A medical stand's lift carriage turns a heavy arm by an open gear. This cover closes the lower half of that drive; another covers the upper half and meets it at the height of the arm's axis.

Datum: the arm's axis, at the carriage plate's front face.

- Carriage plate, 15 mm thick: lower edge 199.6 mm below the axis, side edges 159.6 mm to the left and 251.6 mm to the right where they are threaded, 2.6 mm less elsewhere. Its lower right corner is cut off, from 198 mm to the right on the lower edge to 152 mm below the axis on the side. M4 threads at mid-thickness: two in the lower edge at ±70 mm, one in each side edge 50 mm below the axis.
- Drive: up to 119 mm in front; a gearbox reaches 246.6 mm to the right, up to 80 mm in front. A flag that turns with the arm sweeps past on the left, 157.4 mm from the axis and up to 13.5 mm in front.
- A 130 mm hub on the axis passes out forward and turns.
- Beyond the drive, the turning arm starts 146 mm in front.
- Must come off with the arm on. Hands touch it; disinfectant. 200 a year.

The arm stays on, so the cover must slide off downward past the hub. It ends 0.5 mm below the axis and has half of a 136 mm opening, 3 mm clear of the hub all round.

It is vacuum-formed from ABS. It is drawn 3 mm thick throughout, which forming can't give: the whole shell has about 2.5 times the area of its opening, so a 3 mm sheet would thin to 1.2 mm on average. It takes a 6 mm sheet, which leaves 2.4 mm on average, and a hollow tool, made larger wherever the wall comes out over 3 mm, as it will near the rim, so that the inside keeps its drawn room. The two halves can be formed as one shell and then parted, so one tool serves both and the seam lines up.

The shell is 418 mm wide and 162 mm deep. Its front lies 140 mm before the plate, 6 mm short of the turning arm and 18 mm inside clear of the drive. The walls lean 1° for the tool, which still leaves over 3 mm beside the gearbox and 2 mm beside the turning flag. The front edge has an 8 mm radius, and the lower right corner is cut off at a slant.

Four 4.5 mm holes meet the threads in the plate's edges. The walls lie about 0.15 mm off those edges, so the screws don't pull them in.

The part in build123d (millimetres):

```python
"""Lower cover, in the front view: x to the right, y up, z forward. The origin is on the arm's axis at the cover's rear rim, 22 mm behind the carriage plate's front face."""

import math
from build123d import *

RIGHT = (1, 0, 0)
LEFT = (-1, 0, 0)
UP = (0, 1, 0)
FRONT = (0, 0, 1)
BACK = (0, 0, -1)
ADD = Mode.ADD
CUT = Mode.SUBTRACT
CLEAR = {3: 3.4, 4: 4.5, 5: 5.5, 6: 6.6, 8: 9, 10: 11, 12: 13.5}
BLOCK_H = 45
CARRIAGE_T = 15
EAR_Y = (-50, 50)
HOOD_OUTLINE = [(-163, -203, 15), (203, -203, 15), (255, -155, 15), (255, 155, 15), (203, 203, 15), (-163, 203, 15)]
HOOD_Z, HOOD_DEPTH, HOOD_EDGE, HOOD_DRAFT, HOOD_SCREW_X, SHELL_WALL = 38, 162, 8, 1, (-70, 70), 3
HUB_D = 130
SEAM_GAP = 1


def path(corners, closed=True):
    """Lines and tangent arcs through corners (x, y) or (x, y, radius)."""
    points, edges = [Vector(c[0], c[1]) for c in corners], []
    start = here = None
    for k, (corner, point) in enumerate(zip(corners, points)):
        radius = corner[2] if len(corner) > 2 else 0
        a, b = (point - points[k - 1]).normalized(), (points[(k + 1) % len(points)] - point).normalized()
        turn = math.atan2(a.cross(b).Z, a.dot(b))
        run = radius * abs(math.tan(turn / 2))
        if here is None:
            start = point - a * run
        elif (point - a * run - here).length > 1e-6:
            assert (point - a * run - here).dot(a) > 0, f"no room for the radius at {corner}"
            edges.append(Edge.make_line(here, point - a * run))
        if radius:
            edges.append(Edge.make_three_point_arc(point - a * run, point + (b - a).normalized() * (radius / math.cos(turn / 2) - radius), point + b * run))
        here = point + b * run
    return edges + ([Edge.make_line(here, start)] if closed and (here - start).length > 1e-6 else [])


def outline(corners):
    face = Face(Wire(path(corners)))
    return face if face.normal_at().Z > 0 else -face


def disc(d, x=0, y=0):
    return Face(Wire.make_circle(d / 2, Plane((x, y, 0))))


def at(point, way=FRONT, x_dir=None):
    """A place whose z points along way."""
    return Plane(point, x_dir=x_dir or (BACK if abs(way[0]) == 1 else RIGHT if way[0] == 0 else FRONT), z_dir=way).location


def slab(faces, z0, z1, mode=ADD, place=Location()):
    """Extrudes one sketch or several from z0 to z1."""
    faces = faces if isinstance(faces, list) else [faces]
    extrude([place * Pos(0, 0, min(z0, z1)) * f for f in faces], amount=abs(z1 - z0), dir=Plane(place).z_dir, mode=mode)


def swept(corners, section):
    """The solid whose side is the section (inset, z, radius), from bottom to top, carried round an anticlockwise outline."""
    sides, profile = [], path(section, closed=False)
    for edge in path(corners):
        way = edge.tangent_at(0)
        frame = Plane(edge.position_at(0), x_dir=Vector(-way.Y, way.X), z_dir=way)
        turn = way.get_signed_angle(edge.tangent_at(1), Vector(0, 0, 1))
        for line in profile:
            straight = edge.geom_type == GeomType.LINE
            sides.append(Face.extrude(frame * line, way * edge.length) if straight else Face.revolve(frame * line, abs(turn), Axis(edge.arc_center, (0, 0, turn))))
    rims = [[e for f in sides for e in f.edges() if abs(e.position_at(0).Z - z) + abs(e.position_at(1).Z - z) < 1e-5] for z in (section[0][1], section[-1][1])]
    return Solid(Shell(sides + [Face(Wire(rim)) for rim in rims])).fix()


def tub(corners, height, edge, draft, wall=0, foot=0):
    """The skin of a drafted cover with a rounded top edge; with a wall, the room inside it."""
    lean = math.tan(math.radians(draft))
    return swept(corners, [(wall + foot * lean, foot), (wall + (height - wall) * lean, height - wall, edge - wall), (edge + height * lean + 0.5, height - wall)])


def holes(points, d, depth, way=FRONT, head=None, sink=0):
    """Drills in at the points, on a face that looks along way; head: a counterbore (diameter, depth); sink: a 90 degree countersink's diameter."""
    mouth = [(head[0] / 2, 0), (head[0] / 2, -head[1]), (d / 2, -head[1])] if head else [(sink / 2, 0), (d / 2, (d - sink) / 2)] if sink else [(d / 2, 0)]
    tool = Solid.revolve(Plane.XZ * outline([(0, 0), *mouth, (d / 2, -depth), (0, -depth)]), 360, Axis.Z)
    add([at(p, way) * tool for p in points], mode=CUT)


HOOD_SCREW_Z = BLOCK_H + CARRIAGE_T / 2 - HOOD_Z
HOOD_SCREW_INSET = (HOOD_SCREW_Z - 3.8) * math.tan(math.radians(HOOD_DRAFT))


def hood_screws(side):
    """Where the heads bear on one half of the cover, and the way that the wall looks there."""
    left, right, top = HOOD_OUTLINE[0][0] + HOOD_SCREW_INSET, HOOD_OUTLINE[2][0] - HOOD_SCREW_INSET, HOOD_OUTLINE[-1][1] - HOOD_SCREW_INSET
    return [((x, side * top, HOOD_SCREW_Z), (0, side, 0)) for x in HOOD_SCREW_X] + [((x, side * EAR_Y[1], HOOD_SCREW_Z), way) for x, way in ((left, LEFT), (right, RIGHT))]


def hood_body(wall=0, foot=0):
    return tub(HOOD_OUTLINE, HOOD_DEPTH, HOOD_EDGE, HOOD_DRAFT, wall, foot)


def make_upper_cover():
    """The upper half, which is mirrored to make the lower. The two part behind the arm, so that they come off with the arm in place."""
    with BuildPart() as part:
        add(hood_body())
        add(hood_body(SHELL_WALL, -1), mode=CUT)
        slab(disc(HUB_D + 6), HOOD_DEPTH - 10, HOOD_DEPTH, CUT)
        split(bisect_by=Plane((0, SEAM_GAP / 2, 0), z_dir=UP), keep=Keep.TOP)
        for place, way in hood_screws(1):
            holes([Vector(place) + Vector(way) * 0.1], CLEAR[4], 6, way)
    return part.part


with BuildPart() as part:
    add(make_upper_cover())
    mirror(about=Plane.XZ, mode=Mode.REPLACE)

result = part.part
```
